Guests should hear a waiter robot coming, so a small loudspeaker stands on its flat top plate, behind a screen. It needs a housing that gives it some air volume and keeps fingers off the cone. The speaker has a 52 mm square flange, 2 mm thick, with four screw holes on a 42 mm square; it is 22 mm deep, weighs 60 g, and its cone is 44 mm across. The top plate has four 3.4 mm holes, 150 mm apart across the robot and 76 mm along it, reached from below. Two thin wires arrive along the plate from the robot's left. Mast and screen leave room for 180 x 94 mm and a height of 60 mm. Nothing rests on the housing. Five are needed a year, for dry rooms.

Five boxes a year call for printing, here in PETG. The box is open at the bottom, where the top plate closes it, and is printed on its roof, so it needs no support inside.

At 164 x 90 x 52 mm with 2.5 mm walls it uses most of the room and holds about 0.6 litres. Four corner columns take M3 heat-set inserts, for screws from below.

The speaker faces up. Its flange seats on a collar 8.5 mm deep with a 46 mm opening, which separates the front of the cone from the back; without it the two would cancel at low notes. Seven slots, 2.5 mm wide, lie within that opening and keep fingers out.

The left wall has a rounded port of 18 x 7 mm and, at the bottom edge, a notch for the wires.

The slots face upward, so a spilt drink can reach the cone. I accept that for a cheap speaker.

CAD program (CadQuery, mm):

```python
"""Speaker box."""

import cadquery as cq

BOX = (164, 90, 52)
BOX_WALL = 2.5
BOX_HOLES = [(x, y) for x in (-75, 75) for y in (-38, 38)]
SPEAKER_W, SPEAKER_HOLES, SPEAKER_BOSS, SPEAKER_MOUTH = 52, 42, 8.5, 46
BOX_PORT = (-5, 36)
BOX_NOTCH_Y = -12

width, depth, height = BOX
box = (
    cq.Workplane("XY")
    .rect(width, depth)
    .extrude(height)
    .edges("|Z")
    .fillet(3)
    .faces(">Z")
    .edges()
    .chamfer(0.5)
)

posts = (
    cq.Workplane("XY")
    .pushPoints(BOX_HOLES)
    .rect(12, 12)
    .extrude(height - BOX_WALL)
    .edges("|Z")
    .fillet(3)
)
cavity = (
    cq.Workplane("XY")
    .rect(width - 2 * BOX_WALL, depth - 2 * BOX_WALL)
    .extrude(height - BOX_WALL)
    .cut(posts)
)
box = box.cut(cavity)

inserts = cq.Workplane("XY").pushPoints(BOX_HOLES).circle(2).extrude(7)  # M3 heat-set inserts
box = box.cut(inserts)

# a collar: the speaker's flange seats on it all round, and parts the cone's front from its back
collar = (
    cq.Workplane("XY", origin=(0, 0, height - BOX_WALL - SPEAKER_BOSS))
    .rect(SPEAKER_W, SPEAKER_W)
    .extrude(SPEAKER_BOSS)
    .edges("|Z")
    .fillet(5)
    .faces(">Z")
    .workplane()
    .hole(SPEAKER_MOUTH)
)
screws = (
    cq.Workplane("XY", origin=(0, 0, height - BOX_WALL - SPEAKER_BOSS))
    .rect(SPEAKER_HOLES, SPEAKER_HOLES, forConstruction=True)
    .vertices()
    .circle(1.15)
    .extrude(SPEAKER_BOSS + 0.5)
)
box = box.union(collar).cut(screws)

slots = (
    cq.Workplane("XY", origin=(0, 0, height))
    .rarray(5, 1, 7, 1)
    .slot2D(32, 2.5, 90)  # sound slots behind the screen
    .extrude(-BOX_WALL)
)
side = (
    cq.Workplane("YZ", origin=(width / 2, 0, 0))
    .pushPoints([BOX_PORT])
    .slot2D(18, 7)  # bass port
    .pushPoints([(BOX_NOTCH_Y, 0)])
    .slot2D(14, 9, 90)  # for the leads
    .extrude(-BOX_WALL)
)

result = box.cut(slots).cut(side)
```
